Two gripper jaws slide in this block, driven by a pinion between them.

- Datum: centre of the top face, x along the jaws' travel. The gripper body above is 45 × 36 mm, with M2.5 threads at (±5, ±14.3).
- Jaws: 24 mm long, 6.5 mm wide, 5.5 mm high, outer sides 10.5 mm from the centre line. They run 4 to 9.5 mm below the datum, from x = 19.5 inward by 13 mm, mirrored. Each has a tongue on top, 3 mm wide and 1.3 mm high, flush with its outer side. For play, each sliding face is set back 0.03 mm from these sizes.
- Pinion bearing: 7 × 3 mm, flush with the top; pinion hub 3.8 mm.
- Motor bracket above: M2.5 threads at x = ±11.5.
- A cover plate closes the underside, located by 2 mm pins at (18.5, 14.3) and (−18.5, −14.3).
- A key must pass at (±12.5, ±13.6) to M3 screws above.
- 20 N at each fingertip, 28 mm below the jaws' middle.
- 800 a year.

The fingertip force tips each jaw with 20 × 28 = 560 N mm. Over 24 mm of length that is a pair of forces of about 23 N, which the channel's roof and the cover plate must take while the jaw slides. The block is milled from 7075-T6 from both sides and hard anodised against wear.

- One channel, 43 × 21 mm and 5.5 mm deep, holds both jaws and the pinion. It leaves 2 mm beyond the jaws when they are open and 4 mm when closed, and 1 mm end walls that carry no load.
- Two grooves in its roof, 3 mm wide and 1.5 mm deep, guide the tongues and keep the jaws from moving in toward the pinion.
- The roof is 4 mm thick. It takes the bearing in a 3 mm deep seat above a 5.5 mm hole. The bracket's screw heads lie under it, in the free strip between the racks.
- Side walls of 7.5 mm hold the through holes for screws and key, and the reamed 2 mm pin holes.

CAD program (CadQuery, mm):

```python
"""Guide block. The centre of its top face, the brief's datum, lies at (0, 0, -79)."""

import cadquery as cq

CLEAR = {1.6: 1.8, 2: 2.4, 2.5: 2.9, 3: 3.4, 4: 4.5, 5: 5.5, 6: 6.6}
ADAPTER_T = 7
GRIP_W = 45
GRIP_D = 36
GRIP_L = 72
GRIP_EDGE = 1.5
BLOCK_H = 9.5
TIE_AT = (12.5, 13.6)
BLOCK_SCREW_AT = (5, 14.3)
PLATE_DOWEL = (2, 6)
PLATE_DOWEL_AT = (18.5, 14.3)
RACK_BACK = 10.5
RACK_H = 5.5
TONGUE_Y = 7.5
TONGUE_H = 1.5
BRIDGE_L = 28
BRIDGE_LEG = 5
GRIP_FOOT = -ADAPTER_T - GRIP_L
BLOCK_FOOT = GRIP_FOOT - BLOCK_H


def corners_of(x, y):
    return [(x, y), (-x, y), (-x, -y), (x, -y)]


def above(z):
    return cq.Workplane("XY", origin=(0, 0, z))


RACK_TOP = BLOCK_FOOT + RACK_H
CHANNEL_L = GRIP_W - 2
BRIDGE_SCREWS = [(side * (BRIDGE_L - BRIDGE_LEG) / 2, 0) for side in (1, -1)]
PLATE_DOWELS = corners_of(*PLATE_DOWEL_AT)[::2]
PINION_BEARING = (1.5, 3.5, 3)  # 683: bore radius, outer radius, width

# the racks' channel
channel = above(BLOCK_FOOT).rect(CHANNEL_L, 2 * RACK_BACK).extrude(RACK_H).edges("|Z").fillet(1.5)

# grooves for their tongues
grooves = (
    above(RACK_TOP)
    .pushPoints([(0, (RACK_BACK + TONGUE_Y) / 2), (0, -(RACK_BACK + TONGUE_Y) / 2)])
    .slot2D(CHANNEL_L, RACK_BACK - TONGUE_Y)
    .extrude(TONGUE_H)
)

block = (
    above(GRIP_FOOT)
    .rect(GRIP_W, GRIP_D)
    .extrude(-BLOCK_H)
    .edges("|Z")
    .chamfer(GRIP_EDGE)
    .cut(channel)
    .cut(grooves)
    .pushPoints(corners_of(*BLOCK_SCREW_AT))
    .hole(CLEAR[2.5])
    .pushPoints(corners_of(*TIE_AT))
    .hole(CLEAR[3])  # for the key of the captive tie screws
    .pushPoints(BRIDGE_SCREWS)
    .hole(CLEAR[2.5])
    .pushPoints(PLATE_DOWELS)
    .hole(PLATE_DOWEL[0])
    .pushPoints([(0, 0)])
    .cboreHole(5.5, 2 * PINION_BEARING[1], PINION_BEARING[2])
)

result = block
```
